At the foot of a screw jack in a pallet robot, one part must hold the lead screw's bearings and a guide column parallel. With the screw's axis and the part's underside as datum, the 40 mm ground column stands 80 mm along; the bearings are a pair 40 mm across and 24 mm high together. Four M8 studs, 100 mm apart across, stand 36 mm behind the screw and 100 mm ahead of it; with the belt tight they are 44 mm outward and 56 mm inward of the screw. On them the part slides 12 mm inward for the belt to go on, and is drawn back outward to tension it by an M8 screw from the left or right, 52 mm along and 8 mm up. The bearings' cap takes four M5 on a 54 mm circle, and a pulley turns 36 mm up. Frame parts stand 73 mm outward and 79 mm inward; the moving carriage stops 96 mm up, on a 34 mm high buffer round the column that this part supports. Up to 6 kN presses down. 300 a year.

Parallel axes decide the process: bearing seat and column bore are milled from one bar of 6061-T6 in a single setting, so no weld or joint lies between them.

The bearings sit 24 mm deep on a 4 mm shoulder round a 33 mm hole. Under 6 kN it shears at 6,000 / (π × 40 × 4) = 12 MPa. The column is pressed 48 mm deep into a 60 mm boss that leaves 10 mm of wall, and an M10 screw from a recess below secures it.

The foot is 16 mm thick and 124 mm wide, which stays clear of the frame through the full slide. Its four slots are 9 mm wide and open to the sides. An M8 thread in each flank lets the same piece serve left and right. Between the studs the foot narrows to 92 mm.

The part in build123d (millimetres):

```python
"""Jack base, built about the screw's axis with the column toward +y. Heights count from the ground the robot stands on: the part's underside is at z = 50."""

from math import cos, radians, sin, tan
from build123d import *

FLOOR_Z = 40
UNDER_SHROUD = 112
BEARING = (40, 12)
PAD_T = 8
SHIM_T = 2
BASE_BOLTS = (50, (-36, 100))
BASE_EAR = 62
BASE_WAIST = 46
BASE_ENDS = (-60, 116)
BASE_T = 16
SLIDE = 12
OVERTRAVEL = 1.5
PULL_OFF = 52
PULL_DEPTH = 29
HOUSING_D = 70
HOUSING_H = 28
HOUSING_PCD = 54
SHOULDER_D = 33
BOSS_D = 60
COLUMN_SEAT = 64
HEAD_RECESS = 6.5
COLUMN_D = 40
COLUMN_OFF = 80
PITCH = {3: 0.5, 4: 0.7, 5: 0.8, 6: 1, 8: 1.25, 10: 1.5}
CLEAR = {3: 3.4, 4: 4.5, 5: 5.5, 6: 6.6, 8: 9, 10: 11}
ACROSS = (-1, 1)
UP, DOWN = (0, 0, 1), (0, 0, -1)
BASE = (Align.CENTER, Align.CENTER, Align.MIN)


def lean(angle):
    return tan(radians(angle))


def ring(count, pcd, start=0):
    return [(pcd / 2 * cos(radians(start + 360 * k / count)), pcd / 2 * sin(radians(start + 360 * k / count))) for k in range(count)]


def mirrored(half):
    """A path from its right half."""
    return [(-x, y) for x, y in reversed(half)] + list(half)


PAD_TOP = FLOOR_Z + PAD_T
BASE_Z = PAD_TOP + SHIM_T
HOUSING_TOP, PULL_Z = BASE_Z + HOUSING_H, BASE_Z + BASE_T / 2
BEARING_Z = HOUSING_TOP - 2 * BEARING[1]
JACK_BOLTS = [(s * BASE_BOLTS[0], y) for y in BASE_BOLTS[1] for s in ACROSS]


def rounded_line(path, radii):
    """A run of straights with a radius in each corner."""
    points, last = [Vector(p) for p in path], Vector(path[0])
    with BuildLine() as line:
        for before, corner, after, radius in zip(points, points[1:], points[2:], radii):
            come, go = (corner - before).normalized(), (after - corner).normalized()
            back = radius * lean(come.get_angle(go) / 2)
            Line(last, corner - come * back)
            last = corner + go * back
            if radius:
                TangentArc(corner - come * back, last, tangent=come)
        Line(last, points[-1])
    return line.edges()


def outline(path, radii=0):
    """A closed outline with rounded corners."""
    radii = radii if isinstance(radii, list) else [radii] * len(path)
    start = (Vector(path[-1]) + Vector(path[0])) / 2
    with BuildSketch() as sketch:
        with BuildLine():
            add(rounded_line([start, *path, start], radii))
        make_face()
    return sketch.sketch


def profile(*points):
    """Half the section of a round piece, from (diameter, z) points."""
    with BuildSketch(Plane.XZ) as sketch:
        Polygon(*[(d / 2, z) for d, z in points], align=None)
    return sketch.sketch


def level(points, z):
    return [(p[0], p[1], z) for p in map(tuple, points)]


def bore(spots, d, depth, way=DOWN):
    with Locations(*[Plane(origin=p, z_dir=way) for p in spots]):
        Cylinder(d / 2, depth, align=BASE, mode=Mode.SUBTRACT)


def tap(spots, d, depth, way=DOWN):
    """A blind thread, drilled three pitches deeper."""
    bore(spots, d, depth, way)
    bore(spots, d - PITCH[d], depth + 3 * PITCH[d], way)


def base_outline():
    (near, far), ear, waist = BASE_ENDS, BASE_EAR, BASE_WAIST
    half = [(ear, near), (ear, near + 38), (waist, near + 50), (waist, far - 43), (ear, far - 31), (ear, far)]
    return outline(mirrored(half), 12)


def ridge_outline():
    with BuildSketch() as ridge:
        with Locations((0, COLUMN_OFF / 2)):
            SlotCenterToCenter(COLUMN_OFF, HOUSING_D, rotation=90)
    return ridge.sketch


def base_slots(rear):
    """The ends of each slot's middle line: a rear jack slides along, a front jack across, in slots that are open to the side."""
    if rear:
        return [((x, y + OVERTRAVEL), (x, y - SLIDE)) for x, y in JACK_BOLTS]
    return [((s * (BASE_BOLTS[0] - SLIDE / 2 - OVERTRAVEL), y), (s * (BASE_EAR + CLEAR[8]), y)) for y in BASE_BOLTS[1] for s in ACROSS]


def pull_holes(rear):
    return [((0, BASE_ENDS[0], PULL_Z), (0, 1, 0))] if rear else [((s * BASE_WAIST, PULL_OFF, PULL_Z), (-s, 0, 0)) for s in ACROSS]


COLUMN_BORE = COLUMN_D - 0.05
rear = False

with BuildPart() as base:
    extrude(Pos(0, 0, BASE_Z) * base_outline(), BASE_T, dir=UP)
    extrude(Pos(0, 0, BASE_Z) * ridge_outline(), HOUSING_H)
    with Locations((0, COLUMN_OFF, BASE_Z)):
        Cylinder(BOSS_D / 2, UNDER_SHROUD - BASE_Z, align=BASE)
    for y, d, floor, top in ((0, BEARING[0], BEARING_Z, HOUSING_TOP), (COLUMN_OFF, COLUMN_BORE, COLUMN_SEAT, UNDER_SHROUD)):
        revolve(Pos(0, y) * profile((0, floor), (d, floor), (d, top - 0.5), (d + 1, top), (0, top)), Axis((0, y, 0), UP), mode=Mode.SUBTRACT)
    bore([(0, 0, BASE_Z)], SHOULDER_D, BASE_T, UP)
    bore([(0, COLUMN_OFF, BASE_Z)], CLEAR[10], BASE_T, UP)
    bore([(0, COLUMN_OFF, BASE_Z)], 19, HEAD_RECESS, UP)
    with BuildSketch(Plane.XY.offset(BASE_Z)):
        for start, end in base_slots(rear):
            SlotCenterPoint((Vector(start) + Vector(end)) / 2, end, CLEAR[8])
    extrude(amount=BASE_T, mode=Mode.SUBTRACT)
    tap(level(ring(4, HOUSING_PCD, 45), HOUSING_TOP), 5, 12)
    for at, way in pull_holes(rear):
        tap([at], 8, PULL_DEPTH, way)

result = base.part
```
